A cross-member for the lift of a 200 kg transport truck. Two are used, so 400 a year.

- Datum: mid-length, x along the member; z = 0 is the top of the steel pads that it rests on.
- It is lifted at x = ±220. A 20 mm screw rises through the pad there and on up through the member, to z = 51 at the lower stop.
- At x = ±120 an M8 cap screw, head 13 mm, is driven down into the pad from above. Its head rests on the pad, and it must go in after everything is joined.
- The screws that hold the lifting nuts have 10 mm heads on the pad, 26 mm to each side of the member's centreline.
- The load plate's underside is at z = 54, carried on separate spacer blocks at mid-length and near x = ±168.
- Cross ties butt against one side at x = ±168.
- Length is free up to x = ±340.
- Worst load: 1.3 kN at mid-length.

I treat it as a beam on two supports 440 mm apart. With 1.3 kN in the middle the moment is 143 Nm. Square tube of 40 × 40 × 2 mm has about 3,540 mm³ with its rounded corners, giving 40 MPa and 0.16 mm of sag. It is stocked S235 and needs only sawing and drilling.

The 40 mm width leaves 1 mm beside the nut screws' heads. The 40 mm height leaves 14 mm for the spacer blocks, enough for a good thread.

At ±220 a 24 mm hole through both walls lets the 20 mm lifting screw pass with 2 mm all round. At ±120 a 16 mm hole through both walls lets the M8 screw drop in from above and seat on the pad. Those holes weaken the tube, but the moment at ±120 is only 65 Nm: about 27 MPa.

At 496 mm long it reaches 28 mm past each lifting point, which leaves wall beyond the large hole.

CAD program (FreeCAD, mm):

```python
"""Carrier beam. Here z = 0 is the tube's mid-height, 20 above the top of the pads."""

import FreeCAD as App
import Part
from FreeCAD import Vector

SCREW_X = 220
ROD_X = 120
TUBE, TUBE_WALL, TUBE_R = 40, 2, 3
BEAM_L = 496
SIGNS = (1, -1)


def rounded_bar(w, r):
    """A square bar along x, centred on the origin, with its long edges rounded."""
    bar = Part.makeBox(BEAM_L, w, w, Vector(-BEAM_L / 2, -w / 2, -w / 2))
    return bar.makeFillet(r, [e for e in bar.Edges if e.Length > w + 1])


BEAM_HOLES = {24: [(s * SCREW_X, 0) for s in SIGNS], 16: [(s * ROD_X, 0) for s in SIGNS]}

beam = rounded_bar(TUBE, TUBE_R).cut(rounded_bar(TUBE - 2 * TUBE_WALL, TUBE_R - TUBE_WALL))
for d, places in BEAM_HOLES.items():
    for x, y in places:
        beam = beam.cut(Part.makeCylinder(d / 2, 2 * TUBE, Vector(x, y, -TUBE)))

result = beam
Part.show(result)
```
